Clay packs between the pads of a roller's drum and has to come off while it drives, forward or back. The drum is a shell of radius 247 with rows of pads 46 wide, whose tops run at radius 262.5. Measured along the axle from the machine's middle, the rows are centred at 73, 181, 291 and 397 mm.

The blade is carried only at its inner end, by a steel foot whose outer face is 22.2 from the middle. The foot covers radii from 255 to 325, is 102 high, and can be shifted 3 either way to set the gap. Clean the shell as far as the last row.

A stone jammed between blade and shell can push the blade round the drum with 3.6 kN, the drum motor's peak, at any point along it. Wet, abrasive soil. Yearly quantity: 3,200.

The blade hangs from one end and reaches out 346 mm, so a flat strip would be too soft. I bend 7.9 mm S355 into an angle with 76 mm legs and an inside radius of 15. Its ridge points away from the drum, and both free edges face the shell, so one scrapes in each direction.

Laser-cut notches, 57 or 58 wide and 29 deep, let the pad rows pass with at least 5 a side and over 6 above their tops. The teeth between them stand about 5 from the shell and reach to 368, just short of the last row.

With a stone at the outermost tooth, 3.6 kN × 0.32 m bends the first notched section, whose legs are down to 47 mm, with about 180 MPa. Twist adds about 100 MPa of shear. Together they stay under the 355 yield. Pushed straight outward, the blade would yield at about 2 kN. The inner end is welded to the foot.

The model, in build123d:

```python
"""Scraper blade. Y runs along the axle from the machine's middle. One leg lies flat, with its outer face on Z = 0 and its free edge at X = 0."""

import math
from build123d import *

T8 = 7.94
T10 = 9.53
T25 = 25.4
SCRAPER_LEG = 76
SCRAPER_TOOTH = 29
SCRAPER_TEETH = [(T25 / 2 + T10, 45), (102, 152), (210, 262), (320, 368)]
Y = Vector(0, 1, 0)
Z = Vector(0, 0, 1)
CUT = Mode.SUBTRACT


def tan(angle):
    return math.tan(math.radians(angle))


def outline(points, radius=0):
    with BuildSketch() as sketch:
        Polygon(*points, align=None)
        if radius:
            fillet(sketch.vertices(), radius)
    return sketch.sketch


def block(xs, ys, zs, radius=0):
    with BuildPart() as box:
        with Locations((sum(xs) / 2, sum(ys) / 2, sum(zs) / 2)):
            Box(*(abs(b - a) for a, b in (xs, ys, zs)))
        if radius:
            fillet(box.edges(), radius)
    return box.part


class Bends:
    """Parallel bends across the X of a blank. Legs are outside sizes; a positive angle folds toward the blank's +Z."""

    def __init__(self, thickness, radius, legs, angles):
        self.t, self.legs, self.angles = thickness, legs, angles
        self.radii = radius if isinstance(radius, list) else [radius] * len(angles)
        self.starts, self.lines, self.allowances, self.ks, self.faces = [0], [], [], [], [Location()]
        for leg, angle, r in zip(legs, angles, self.radii):
            k = 0.38 if r <= thickness else 0.43 if r <= 3 * thickness else 0.5
            allowance, setback = math.radians(abs(angle)) * (r + k * thickness), (r + thickness) * tan(abs(angle) / 2)
            begin = self.starts[-1] + leg - setback
            centre = Pos(begin, 0, thickness + r if angle > 0 else -r)
            self.faces.append(self.faces[-1] * centre * Rot(0, -angle, 0) * centre.inverse() * Pos(-allowance, 0, 0))
            self.starts.append(begin + allowance - setback)
            self.lines.append(begin + allowance / 2)
            self.allowances.append(allowance)
            self.ks.append(k)
        self.length = self.starts[-1] + legs[-1]

    def place(self, x, y, z=0):
        """Where a point of the blank lies once it is bent."""
        return self.faces[sum(x > line for line in self.lines)] * Pos(x, y, z)

    def fold(self, blank):
        edges = [-1, *[line + way * a / 2 for line, a in zip(self.lines, self.allowances) for way in (-1, 1)], self.length + 1]
        with BuildPart() as flat:
            extrude(blank, self.t, dir=Z)
        with BuildPart() as bent:
            for k, face in enumerate(self.faces):
                leg = flat.part.intersect(block(edges[2 * k:2 * k + 2], (-2000, 2000), (-1, self.t + 1)))
                add([solid.moved(face) for solid in leg.solids()])
                if k < len(self.angles):
                    end, up = edges[2 * k + 1], self.angles[k] > 0
                    hinge = Axis((end, 0, self.t + self.radii[k] if up else -self.radii[k]), -Y if up else Y)
                    for section in leg.faces().filter_by(Plane.YZ).filter_by(lambda f: abs(f.center().X - end) < 1e-4):
                        add(Solid.revolve(section, abs(self.angles[k]), hinge).moved(face))
        return bent.part


SCRAPER = Bends(T8, 15, [SCRAPER_LEG, SCRAPER_LEG], [90])


def scraper_blank():
    """Teeth on both edges run in the lanes between the pads, so it scrapes either way."""
    with BuildSketch() as blank:
        add(outline([(x, y) for x, y in ((0, SCRAPER_TEETH[0][0]), (SCRAPER.length, SCRAPER_TEETH[0][0]), (SCRAPER.length, SCRAPER_TEETH[-1][1]), (0, SCRAPER_TEETH[-1][1]))]))
        for (_, a), (b, _) in zip(SCRAPER_TEETH, SCRAPER_TEETH[1:]):
            with Locations((0, (a + b) / 2), (SCRAPER.length, (a + b) / 2)):
                RectangleRounded(2 * SCRAPER_TOOTH, b - a, 5, mode=CUT)
    return blank.sketch


result = SCRAPER.fold(scraper_blank())
```
